Please design the ground runner for a spraying drone that weighs 23.7 kg full and stands on two of them.

Two legs meet the runner 116 mm either side of the datum, the point midway between them. Each ends in a rigid fitting with a 14.1 mm cross bore that must slide along the runner into place. An M3 screw from below passes the runner's near wall there and presses on the far wall.

Foam sleeves with a 13.6 mm bore cover the runner between and beyond the fittings. The ends get bought plugs to suit.

The runner should reach about 280 mm forward and 300 mm back. The rear must ride over stubble when the aircraft settles backwards. Take half the full weight, rounded up to 120 N, on the front tip as the worst case. It meets wet soil and spray. 400 a year.

The fittings' bore sets the outside at 14 mm. I use 6061-T6 tube with a 1 mm wall. The front tip stands 167 mm from its leg, so 120 N gives 20 N·m. At the screw hole, the weakest section, that makes about 210 MPa, which is below yield but without much to spare.

The runner is straight from 283 mm ahead of the datum to 222 mm behind it. Then it bends up 28 degrees on a 100 mm radius and ends in a 42 mm straight tail. The tail's axis rises 31 mm, so the rear slides over stubble instead of digging in.

Only one end is bent, because a close-bored fitting could not pass the curve. Both fittings go on from the front. The two 3.2 mm holes go through the bottom wall only, so the far wall stays whole for the screws to press on.

The part in CadQuery (millimetres):

```python
"""Skid."""

import math
import cadquery as cq

SIGNS = (-1, 1)
M3_HOLE = 3.2
GEAR_D = 14
GEAR_WALL = 1
LEG_Y = 116
SKID_FRONT, SKID_KNEE, SKID_BEND, SKID_RISE, SKID_TAIL = -283, 222, 100, 28, 42


def skid_path(start):
    rise = math.radians(SKID_RISE)

    def on_bend(angle):
        return (SKID_KNEE + SKID_BEND * math.sin(angle), SKID_BEND * (1 - math.cos(angle)))

    return (
        cq.Workplane("YZ")
        .moveTo(start, 0)
        .lineTo(SKID_KNEE, 0)
        .threePointArc(on_bend(rise / 2), on_bend(rise))
        .line(SKID_TAIL * math.cos(rise), SKID_TAIL * math.sin(rise))
    )


def bent_sleeve(start, d, bore):
    return (
        cq.Workplane("ZX", origin=(0, start, 0))
        .circle(d / 2)
        .circle(bore / 2)
        .sweep(skid_path(start))
    )


holes = (
    cq.Workplane("XY")
    .pushPoints([(0, s * LEG_Y) for s in SIGNS])
    .circle(M3_HOLE / 2)
    .extrude(-GEAR_D)
)

skid = bent_sleeve(SKID_FRONT, GEAR_D, GEAR_D - 2 * GEAR_WALL).cut(holes)

result = skid
```
